A trolley's handlebar turns a vertical hub. Something on the hub has to end the steering at 72 degrees either side of straight ahead, before the control box hits other parts.

Datum: the steering axis and the top of the fixed flange under the hub.
- The hub is steel, 46 in diameter from 1 above the flange upwards, and can be welded to.
- Two M12 cap screws stand in the flange 49 to each side of the axis and 4 ahead of it. Their heads are 18 in diameter and 12 high, and may be used as stops.
- The space behind the hub is free.
- Torque against the stop: 50 N m.
- Sixty are needed a year.

Two screw heads already stand at the right places, so one finger on the hub, pointing backwards when the wheels are straight, can meet one at each lock. It is laser-cut from 12 mm S355, with a hollow end that fits the 46 mm hub for welding.

Its width sets the angle. At 72 degrees each screw's centre lies 18.95 mm from the finger's middle line. Less the head's radius of 9, that leaves half a width of 9.95, so the finger is 19.9 wide.

It reaches 54 from the axis. Contact is at 45, clear of the rounded corners. Set 2 mm above the flange, it covers 10 of the head's 12 mm.

50 N m gives 1.1 kN at the contact. Bending at the hub, 22 mm back, is about 31 MPa.

CAD program (OpenSCAD, mm):

```openscad
// Stop lug. Its flanks meet the heads of the two flange screws at full lock.
//
// The origin is on the steering axis, y points ahead, and z = 0 is the lug's underside, 2 above the flange.

$fn = 96;

STEER_LIMIT = 72;
PLATE_T = 12;
FLANGE_SCREW = 12;
FLANGE_SCREW_X = 49;
FLANGE_SCREW_Y = 4;
HUB_D = 46;
STOP_LUG_R = 54;
CORNER_R = 3;

SOCKET_HEAD = [[4, 7], [5, 8.5], [6, 10], [8, 13], [10, 16], [12, 18], [16, 24]];  // ISO 4762: thread, head

across = cos(STEER_LIMIT);
ahead = sin(STEER_LIMIT);
wide = 2 * (FLANGE_SCREW_X * across + FLANGE_SCREW_Y * ahead) - lookup(FLANGE_SCREW, SOCKET_HEAD);
lug_w = round(wide * 10) / 10;

module outline() {
    difference() {
        offset(r = CORNER_R)
            offset(delta = -CORNER_R)
                translate([-lug_w / 2, -STOP_LUG_R])
                    square([lug_w, STOP_LUG_R]);
        circle(d = HUB_D);
    }
}

linear_extrude(height = PLATE_T)
    outline();
```
